We need 90 legs a year, three for each glass feed table, to stand between a levelling foot and a cross rail 566 mm above it. The leg's lower end sits on a 120 mm square plate, through which an M24 stud can rise 165 mm into the leg; 80 mm square ties meet its front and, on two of the three, its rear, centred 100 mm above that end. On its right side a neighbouring frame is bolted on through a 15 mm plate at the same height, with four M10 bolts 50 mm apart across and 144 mm apart in height, which reach 10 mm past the plate. The leg carries up to 3 kN.

The stud needs a hollow leg, and the ties need flat sides. Square tube gives both, so I saw 100 × 100 × 8 steel tube to 566 and weld it in. Its 84 mm bore leaves plenty of room round an M24 stud. About 2,800 mm² of steel under 3 kN is stressed to 1 MPa, so strength doesn't set the wall.

The bolted frame does. Once the plate and rail are welded on, the inside is shut, and nuts are impossible. The four M10 holes are therefore tapped through the right-hand wall, where 8 mm gives more than five turns of thread. They sit 28 and 172 above the lower end, 25 each side of the middle, on the flat of the face.

A jig sets the four holes, because three legs in a row must meet three beams of one frame. The leg is painted after welding.

CAD program (build123d, mm):

```python
"""Rear side leg."""

from typing import NamedTuple
from build123d import *

FRONT = (0, -1, 0)
PITCH = {3: 0.5, 4: 0.7, 5: 0.8, 6: 1, 8: 1.25, 10: 1.5, 12: 1.75, 16: 2, 20: 2.5, 22: 1.5, 24: 3, 30: 1.5}


def facing(point, way):
    """The place at a point whose z axis looks along way."""
    return Location(Plane(point, z_dir=way))


class Screws(NamedTuple):
    """One pattern of like screws; each spot is the face under a head, with the shank along its -z."""

    kind: str
    d: int
    length: int
    spots: list

    def only(self, *numbers):
        return self._replace(spots=[self.spots[k] for k in numbers])

    def at(self, *places):
        return self._replace(spots=[place * spot for place in places for spot in self.spots])


def screws(kind, d, length, way, points):
    return Screws(kind, d, length, [facing(p, way) for p in points])


def grid(xs, ys, zs):
    return [(x, y, z) for x in xs for y in ys for z in zs]


FELT_Z = 920  # working height
FELT_T = 4
DECK_TOP = FELT_Z - FELT_T
PLANK_H = 100
DECK_Z = DECK_TOP - PLANK_H
REAR_RAIL_PITCH = 1825
REAR_RAIL_Y = [955 + REAR_RAIL_PITCH * k for k in range(3)]  # rails, legs and ties
BASE_Z = 250
STATIONS = [150 + 1570 * k for k in range(4)]  # posts, legs and runners
REAR_TUBE = (150, 100, 6)
REAR_UNDER = DECK_Z - REAR_TUBE[1]
FRAME = (100, 100, 8)
LEG_Z = 150
JOINT_T = 15
JOINT_BOLTS = screws("Bolt", 10, 25, FRONT, grid((-72, 72), [-JOINT_T], (-25, 25)))
FEED_TIE = (80, 80, 4)
BALL_TUBE = (100, 40, 3)
BALL_PITCH = 278
BALL_TOP = 856
BALL_X = [3560 + BALL_PITCH * k for k in range(4)]
BALL_UNDER, BALL_MIDDLE = BALL_TOP - BALL_TUBE[0], sum(BALL_X) / len(BALL_X)
PEDESTAL_SIDE = [(BASE_Z + FEED_TIE[1] / 2, 370), (490, 295), (BALL_UNDER - 20, 437)]
BALL_BEAM_X = (STATIONS[2] + FRAME[0] / 2 + JOINT_T, BALL_MIDDLE + PEDESTAL_SIDE[0][1])
BALL_JOINTS = [Pos(BALL_BEAM_X[0] - JOINT_T, y, BASE_Z) * Rot(0, 0, 90) * Rot(0, 90, 0) for y in REAR_RAIL_Y]
ACROSS = {"X": Plane.YZ, "Y": Plane.ZX, "Z": Plane.XY}
HANGING = (Align.CENTER, Align.CENTER, Align.MAX)


def tube(axis, section, ends, at=(0, 0), sharp=False):
    """A length of hollow section; steel has outer corners of twice the wall."""
    w, h, wall = section
    with BuildSketch(ACROSS[axis].offset(ends[0])) as ring:
        with Locations(at):
            if sharp:
                Rectangle(w, h)
                Rectangle(w - 2 * wall, h - 2 * wall, mode=Mode.SUBTRACT)
            else:
                RectangleRounded(w, h, 2 * wall)
                RectangleRounded(w - 2 * wall, h - 2 * wall, wall, mode=Mode.SUBTRACT)
    extrude(ring.sketch, amount=ends[1] - ends[0], dir=ACROSS[axis].z_dir)


def holes(spots, d, depth, start=0):
    with Locations(*[spot * Pos(0, 0, -start) for spot in spots]):
        Cylinder(d / 2, depth - start, align=HANGING, mode=Mode.SUBTRACT)


def threads_for(*patterns):
    for p in patterns:
        holes(p.spots, p.d - PITCH[p.d], p.length + 5 * PITCH[p.d])
        holes(p.spots, p.d, p.length + 2 * PITCH[p.d])


def plain_tube(axis, section, length):
    with BuildPart() as piece:
        tube(axis, section, (0, length))
    return piece.part


def make_rear_leg():
    return plain_tube("Z", FRAME, REAR_UNDER - LEG_Z)


with BuildPart() as leg:
    add(make_rear_leg())
    threads_for(JOINT_BOLTS.at(Pos(-STATIONS[2], -REAR_RAIL_Y[0], -LEG_Z) * BALL_JOINTS[0]))

result = leg.part
```
